A robot's joint housing has a mounting pad that stays unused, at the front of the vehicle where people see and touch it. Its open threads would collect dirt and disinfectant.

- The pad is a flat about 25 mm wide and 45 mm long, on a drum 80 mm across.
- It has four M4 threads, 9 mm deep, at the corners of a 16 mm square about the pad's centre. All four must be covered.
- The cover must come off with a hex key if the pad is needed later.
- No screw head may stand proud of the cover.
- It carries no load but a knock.
- Five are needed a year.

Nothing loads this cover, so it is a plain PA12 disc, printed because five a year justify no tool. At 32 mm across it reaches 2.7 mm past the outer edges of the threads.

Two M4 screws in opposite corners hold it, and the disc itself closes the other two holes. The cover is 10 mm thick, with 4 mm under the screw heads. The 4 mm high heads then end 2 mm below the top, and a 12 mm screw has 8 mm of thread in the housing, out of 9 mm.

A round 8 mm seat for each head would reach 15.3 mm from the centre, while the upper rim is at 15 mm. That would leave a ragged sliver. Each seat is squared out through the rim instead, which gives a clean open notch. The top edge is chamfered by 1.5 mm.

That chamfer sets the depth of the seats. It starts 13.5 mm from the centre and the heads reach 14.8 mm, so the outer edges of heads flush with the flat top would stand about 1 mm proud of it. Sunk by 2 mm, the heads end 0.5 mm below the chamfer's lower edge.

CAD program (build123d, mm):

```python
"""Pad cover."""

from build123d import *

CLEAR = {2: 2.4, 2.5: 2.9, 3: 3.4, 4: 4.5, 5: 5.5, 6: 6.6}
PAD_SQUARE = 16
STUB_D = 32
STUB_FLOOR = 4  # the screw heads end below the top's chamfer
PAD_COVER_H = 10
UP = (Align.CENTER, Align.CENTER, Align.MIN)
DOWN = (Align.CENTER, Align.CENTER, Align.MAX)


def drilled(d, depth):
    """A flat-bottomed hole under each current location."""
    Cylinder(d / 2, depth, align=DOWN, mode=Mode.SUBTRACT)


def grid(a, b):
    return [(i * a / 2, j * b / 2) for i in (1, -1) for j in (1, -1)]


def section(*corners):
    """Half of a turned section, from (diameter, z) corners; a third number chamfers that corner."""
    points = []
    for before, (d, z, *edge), after in zip(corners[-1:] + corners, corners, corners[1:] + corners):
        here = Vector(d / 2, z)
        points += [here + (Vector(n[0] / 2, n[1]) - here).normalized() * edge[0] for n in (before, after)] if edge else [here]
    return Plane.XZ * Face(Wire.make_polygon(points))


PAD_HOLES = grid(PAD_SQUARE, PAD_SQUARE)
height = PAD_COVER_H
plate = None

with BuildPart() as stub:
    revolve(section((0, 0), (STUB_D, 0), (STUB_D, 7), (STUB_D - 2, 8), (STUB_D - 2, height, 1.5), (0, height)), Axis.Z)
    if plate:
        with BuildSketch(Plane.XY.offset(height)):
            RectangleRounded(plate[0], plate[0], 3)
        extrude(amount=-plate[1])
    with Locations(*((x, y, height) for x, y in PAD_HOLES[::3])):
        drilled(CLEAR[4], height)
        drilled(8, height - STUB_FLOOR)
        with Locations((0, 0, STUB_FLOOR - height)):
            Box(8, 8, height - STUB_FLOOR - (plate[1] if plate else 0), align=UP, mode=Mode.SUBTRACT)

result = stub.part
```
